Design the front end of a 5 kg survey drone. It is fixed to the battery pack, fairs it into the body and takes the first knock. The operator pulls the pack out forward by it, with up to 100 N, while holding the latch's two buttons with the thumbs; these lie in the body's sides at y 201, z 18.

Origin: centre of the pack's front face; y aft, z up.
- Pack: 69.6 wide, 70.8 high, corners of radius 13.
- Body's edge in side view (y, z): (−20, 66), (28, 53.5), (85, 39), (142.4, 34), (157.4, −7), (165.4, −35), and at the belly (166.8, −58). The body is 144 wide at y 150.
- A hoop stays on the aircraft round the pack: y 80 to 90, 79 wide, 77.2 high. Two 8 mm tubes run aft from it at x ±44, z 36.5, in sleeves of 11 on the hoop. Both must pass as the pack slides.
- Room ahead of the pack: 140.

Cruise is 17 m/s, outdoors, −12 to 50 °C. Yearly need: 600.

This piece should be light, crush before the cells do, and be cheap to replace. Moulded bead foam does all three, and the mould gives the smooth outer curve directly.

The foam is solid for 118 mm ahead of the pack. Behind that, a pocket follows the pack with 0.1 mm a side for glue. The pocket closes all round the pack for its first 78 mm, about 20,000 mm² of bond, so a 100 N pull puts only 0.005 MPa on it.

The bare skin gives the hand no such hold. It is smooth and its sides close in forward by about 0.12 mm per mm, so at a friction of 0.5 a 100 N pull would take 50 / (0.5 − 0.12), about 130 N of squeeze on each side, and more in the wet. So each side has a finger recess from y 100 to 125 and z −30 to 20, with its floor at x ±49: 10 to 17 mm deep at its front wall, with 8 mm of foam left toward the hoop and the tubes' channel. The front wall is 101 mm ahead of the buttons, so the fingers reach it with the thumbs in place. A slide in the mould forms each.

From y 78 aft the pocket widens to clear the hoop by 0.8 mm, and a wider channel at the top passes the two tubes. Both stay open to the rear, so nothing catches when the pack slides forward. The rim follows the body's edge with a seam of about 0.4 mm.

The part in CadQuery (millimetres):

```python
"""Nose. Y runs aft and Z up as in the brief, but the centre of the pack's front face lies at (0, 120, 115)."""

import math
import cadquery as cq

BOOM_JOINT_Y = 630
FUSELAGE = [(2, 2, 102, 106, 104, 2, 2), (5, 7, 97, 111, 104, 2, 2), (14, 13, 92, 118, 105, 2, 2), (32, 21, 86, 128, 106, 2, 2.1),
            (62, 31, 81, 141, 109, 2, 2.3), (100, 42, 76, 154, 114, 2.1, 2.6), (150, 54, 70, 168, 122, 2.2, 2.9), (210, 65, 64, 182, 135, 2.3, 3.2),
            (270, 72, 58, 193, 149, 2.3, 3.5), (340, 74, 54, 201, 165, 2.3, 3.8), (420, 74, 55, 205, 163, 2.3, 3.8), (500, 71, 61, 204, 159, 2.3, 3.5),
            (560, 67, 68, 200, 156, 2.3, 3.1), (BOOM_JOINT_Y, 62, 73, 195, 153, 2.3, 2.8)]


def even(rows, count):
    """Rows at steps that shorten toward both ends, on curves that pass through the given ones and never overshoot them."""
    steps = [math.hypot(b[0] - a[0], max(abs(v - u) for u, v in zip(a[1:4], b[1:4]))) for a, b in zip(rows, rows[1:])]
    rates = [[(v - u) / h for u, v in zip(a, b)] for a, b, h in zip(rows, rows[1:], steps)]
    slopes = [rates[0], *([2 * p * q / (p + q) if p * q > 0 else 0 for p, q in zip(a, b)] for a, b in zip(rates, rates[1:])), rates[-1]]
    out = []
    for i in range(count):
        u = i / (count - 1)
        s, k = sum(steps) * (u - 0.1 * math.sin(2 * math.pi * u)), 0
        while k < len(steps) - 1 and s > steps[k]:
            s, k = s - steps[k], k + 1
        t, h = s / steps[k], steps[k]
        out.append([(1 + 2 * t) * (1 - t) ** 2 * a + t * (1 - t) ** 2 * h * p + t * t * (3 - 2 * t) * b + t * t * (t - 1) * h * q
                    for a, b, p, q in zip(rows[k], rows[k + 1], slopes[k], slopes[k + 1])])
    return out


def oval(y, half, z0, z1, mid, above, below, seam):
    """A closed cross-section of a body; seam is the point at which its curve starts."""
    side = []
    for high, power, way in ((z0 - mid, below, -1), (z1 - mid, above, 1)):
        fine = [cq.Vector(half * abs(math.cos(t)) ** (2 / power), y, mid + high * math.sin(t) ** (2 / power)) for t in (k * math.pi / 200 for k in range(101))][::way]
        run = [0]
        for a, b in zip(fine, fine[1:]):
            run.append(run[-1] + (b - a).Length)
        for s in (run[-1] * k / 6 for k in range(6)):
            i = sum(r <= s for r in run) - 1
            side.append(fine[i] + (fine[i + 1] - fine[i]) * ((s - run[i]) / (run[i + 1] - run[i])))
    ring = [*side, cq.Vector(0, y, z1), *(cq.Vector(-p.x, y, p.z) for p in side[:0:-1])]
    return cq.Wire.assembleEdges([cq.Edge.makeSpline(ring[seam:] + ring[:seam], periodic=True, parameters=list(range(len(ring) + 1)))])


def body(rows, count=24, seam=2):
    """A smooth solid along Y."""
    return cq.Workplane(obj=cq.Solid.makeLoft([oval(*row, seam) for row in even(rows, count)]))


def box(x0, x1, y0, y1, z0, z1):
    return cq.Workplane("XY", origin=(x0, y0, z0)).box(x1 - x0, y1 - y0, z1 - z0, centered=False)


LONGERON_X = 44
LONGERON_Z = 151.5
LONGERON_Y = (200, 625)
BOND = 0.1
VISOR = [(100, 181), (148, 168.5), (205, 154), (262, 149)]
NOSE_SEAM = [VISOR[-1], (277, 108), (285, 80), (288, 30)]
SEAM_GAP = 0.4
BATTERY_Y = (120, 318)
BATTERY_Z = 115
BATTERY_HALF = 34.8
BATTERY_CORNER = 13
HANGER_Y, HANGER_HALF, HANGER_WALL, HANGER_PLAY = (LONGERON_Y[0], LONGERON_Y[0] + 10), 39.5, 3, 0.2  # the pack hangs in it at its centre of mass
FINGER_RECESS, RECESS_FLOOR = (220, 245, 85, 135, 6), 49  # front, rear, bottom, top and corner radius; the floor's distance from the middle
SKY = 420


def battery_room(grow):
    half, high = BATTERY_HALF + grow, BATTERY_HALF + 0.6 + grow
    room = box(-half, half, BATTERY_Y[0], 300, BATTERY_Z - high, BATTERY_Z + high)
    return room.edges("|Y").fillet(BATTERY_CORNER + grow)


def longeron_way(radius, y0, y1):
    return box(-LONGERON_X - radius, LONGERON_X + radius, y0, y1, LONGERON_Z - radius, 170)


def hanger_room(grow, y0, y1):
    half, high = HANGER_HALF + grow, BATTERY_HALF + 0.6 + HANGER_PLAY + HANGER_WALL + grow
    room = box(-half, half, y0, y1, BATTERY_Z - high, 165)
    return room.edges("|Y and <Z").fillet(BATTERY_CORNER + HANGER_WALL + grow)


def finger_recesses():
    y0, y1, z0, z1, radius = FINGER_RECESS
    recess = box(RECESS_FLOOR, 80, y0, y1, z0, z1).edges("|X").fillet(radius)
    return recess.mirror("YZ", union=True)  # the fingers pull on their front walls


def nose():
    seam = [*[(y, z - SEAM_GAP) for y, z in VISOR], *NOSE_SEAM[1:], (NOSE_SEAM[-1][0], 0), (700, 0), (700, SKY), (VISOR[0][0], SKY)]
    beyond = cq.Workplane("YZ").polyline(seam).close().extrude(150, both=True)
    front = HANGER_Y[0] - 2
    return (
        body(FUSELAGE, 30)
        .cut(beyond)
        .cut(battery_room(BOND))
        .cut(hanger_room(0.8, front, 300))
        .cut(longeron_way(8, front, 300))
        .cut(finger_recesses())
    )


result = nose()
```
